- Job: makes the second wiper's lever follow the first.
- Datum: the middle of one eye, x toward the other.
- Eyes: 369.3 mm apart, in one plane.
- Each eye holds a moulded plastic socket for a 10 mm ball. The socket's body is 15.5 mm across where it passes through the eye, and its flanges are 17.2 mm.
- The sockets open to opposite sides, and each ball's centre lies 1 mm off the middle of the eye's thickness.
- Load: push and pull of 714 N with the motor stalled in mid-sweep, and up to 1.6 kN with a blade frozen down.
- Wet, with salt.
- Number: 100,000 a year.

A straight rod with two flattened ends does this with no joint and little waste. It is structural steel S355, cut from bar, flattened and pierced in a press, then zinc-coated.

The eye sets the rod's size. Flattening keeps the section, so an 11 mm rod of 95 mm² gives an eye 21.6 mm wide and 4.4 mm thick, with 3 mm of steel on each side of the 15.5 mm hole. A 10 mm rod flattened to the same thickness would leave only 1.2 mm.

Beside the hole, 26.7 mm² carry 1.6 kN at 60 MPa. The ball's 1 mm offset adds about 82 MPa of bending, and S355 bears the sum easily.

Pushed, the rod would buckle at about 11 kN. The flats run into the round over 13 mm, so there is no sharp step.

The model, in FreeCAD:

```python
"""Coupling link."""

import math
import FreeCAD as App
import Part
from FreeCAD import Vector

SHOULDER = (18, 2)
WASHER_T = 1
WAVE_ROOM = 0.7
PLATE_T = 5
FAR_LEVER, NEAR_LEVER = (60, 21, 11.5, 28), (63, 23, 20, 42)
FAR_PARK, NEAR_PARK = -40.5, -40.5
SHOULDER_Z = -WASHER_T - WAVE_ROOM
LEVER_Z = SHOULDER_Z - SHOULDER[1] - PLATE_T
BALL_Z = 6.2
EYE_D = 15.5
EYE_Z = 1
LINK_D, FLAT_L = 11, 24
FLAT_T, FLAT_W = 0.4 * LINK_D, 1.96 * LINK_D
TUBE_LEGS = (150, 188)
TUBE_BEND = 8
STUB_ROOT = 15
NEAR_LEAN, NEAR_STUB_Z, FAR_LEAN, FAR_STUB_Z = 3, 25, 6, 23  # each barrel's lean against its leg of the tube


def up(z):
    """A shift along z."""
    return App.Placement(Vector(0, 0, z), App.Rotation())


def turn(axis, angle):
    """A turn about an axis through the origin."""
    return App.Placement(Vector(0, 0, 0), App.Rotation(axis, angle))


def ball(plate, side=1):
    """A ball's centre on a lever, above (1) or below (-1) the plate."""
    return Vector(plate[0], 0, plate[2] + PLATE_T / 2 + side * (PLATE_T / 2 + BALL_Z))


Y, Z = Vector(0, 1, 0), Vector(0, 0, 1)

# Frames are relative to the near barrel
NEAR_STUB = up(NEAR_STUB_Z) * turn(Y, NEAR_LEAN - 90)
FAR_STUB = up(FAR_STUB_Z) * turn(Y, FAR_LEAN + 90)
TUBE_END = up(TUBE_LEGS[0]) * turn(Y, TUBE_BEND) * up(TUBE_LEGS[1]) * turn(Y, 180)
TUBE = NEAR_STUB * up(STUB_ROOT)
FAR = TUBE * TUBE_END * up(-STUB_ROOT) * FAR_STUB.inverse()
NEAR_ARM = up(LEVER_Z) * turn(Z, NEAR_PARK)
FAR_ARM = FAR * up(LEVER_Z) * turn(Z, FAR_PARK)
COUPLING_SPAN = (NEAR_ARM.multVec(ball(NEAR_LEVER)) - FAR_ARM.multVec(ball(FAR_LEVER, -1))).Length
COUPLING_L = math.sqrt(COUPLING_SPAN**2 - (2 * EYE_Z) ** 2)

flat_end = FLAT_L - FLAT_W / 2
round_from = flat_end + 1.2 * LINK_D

# Flat eye, blending into the round rod
flat = Part.makePolygon([
    Vector(-FLAT_W / 2, -FLAT_T / 2, 0),
    Vector(FLAT_W / 2, -FLAT_T / 2, 0),
    Vector(FLAT_W / 2, FLAT_T / 2, 0),
    Vector(-FLAT_W / 2, FLAT_T / 2, 0),
    Vector(-FLAT_W / 2, -FLAT_T / 2, 0),
])
ring = Part.Wire(Part.makeCircle(LINK_D / 2, Vector(0, 0, round_from - flat_end), Z))
neck = Part.makeLoft([flat, ring], True, False)
# Lay the neck along x, its width along y
neck.Placement = App.Placement(Vector(flat_end, 0, 0), App.Rotation(Vector(1, 1, 1), 120))

eye = Part.makeBox(FLAT_L, FLAT_W, FLAT_T, Vector(-FLAT_W / 2, -FLAT_W / 2, -FLAT_T / 2))
eye = eye.cut(Part.makeCylinder(EYE_D / 2, 2 * FLAT_T, Vector(0, 0, -FLAT_T)))
eye = eye.fuse(neck)
far_eye = eye.rotated(Vector(0, 0, 0), Z, 180).translated(Vector(COUPLING_L, 0, 0))

rod = Part.makeCylinder(LINK_D / 2, COUPLING_L - 2 * round_from, Vector(round_from, 0, 0), Vector(1, 0, 0))
result = rod.multiFuse([eye, far_eye])
Part.show(result)
```
